- One of the two eye posts that carry the swinging handle of a drawer.
- Datum: outer face of the drawer front, with the post standing square to it.
- The handle is a 5 mm brass rod. Its end turns in the post on an axis 12 mm out from the face and parallel to it, and reaches 7 mm either side of the post's centre line.
- An ornamental plate lies between post and wood. Its seat is 4 mm out from the face, 12 mm across, with a 4.5 mm hole.
- The wood has a 4.5 mm hole that opens into a 13 mm pocket 9 mm behind the face. On some fronts a plug closes the pocket from 16 mm behind.
- Load: 100 N in any direction at the rod.
- Visible, and handled daily.
- 1,920 a year.

At 1,920 a year this is a lathe part, turned from free-cutting brass C360 bar, cross-drilled in a jig and polished.

The head is a 12 mm ball centred on the rod's axis. A 5.4 mm hole lets the rod swing freely. The ball is cut flat 17 mm out from the face, which leaves 2.3 mm of brass over the hole.

Below it, an 8 mm collar bears on the ornamental plate and clamps it. A 4 mm stud passes through plate and wood and ends 15 mm behind the face, 1 mm clear of a plug. Its last 10 mm is threaded M4, so a nut can seat at the bottom of the pocket.

A sideways pull of 100 N, 8 mm above the collar's seat, tries to tip the post over the collar's edge, 4 mm from its axis. That adds about 100 x 8 / 4 = 200 N to the stud's tension, or 23 MPa in the thread.

CAD program (CadQuery, mm):

```python
"""Pull post."""

import cadquery as cq

HUB_H = 4
COLLAR_D = 8
EYE_D = 12
EYE_Z = 12
EYE_TOP = 17
EYE_HOLE = 5.4
STUD = 4
STUD_L = 15

eye = cq.Workplane("XY", origin=(0, 0, EYE_Z)).sphere(EYE_D / 2)
collar = (
    cq.Workplane("XY", origin=(0, 0, HUB_H))
    .circle(COLLAR_D / 2)
    .extrude(EYE_Z - HUB_H)
)
stud = (
    cq.Workplane("XY", origin=(0, 0, -STUD_L))
    .circle(STUD / 2)
    .extrude(HUB_H + STUD_L)
    .faces("<Z")
    .chamfer(0.5)
)
above_eye = (
    cq.Workplane("XY", origin=(0, 0, EYE_TOP))
    .rect(2 * EYE_D, 2 * EYE_D)
    .extrude(EYE_D)
)
eye_hole = (
    cq.Workplane("YZ", origin=(0, 0, EYE_Z))
    .circle(EYE_HOLE / 2)
    .extrude(EYE_D, both=True)
)

result = eye.union(collar).union(stud).cut(above_eye).cut(eye_hole)
```
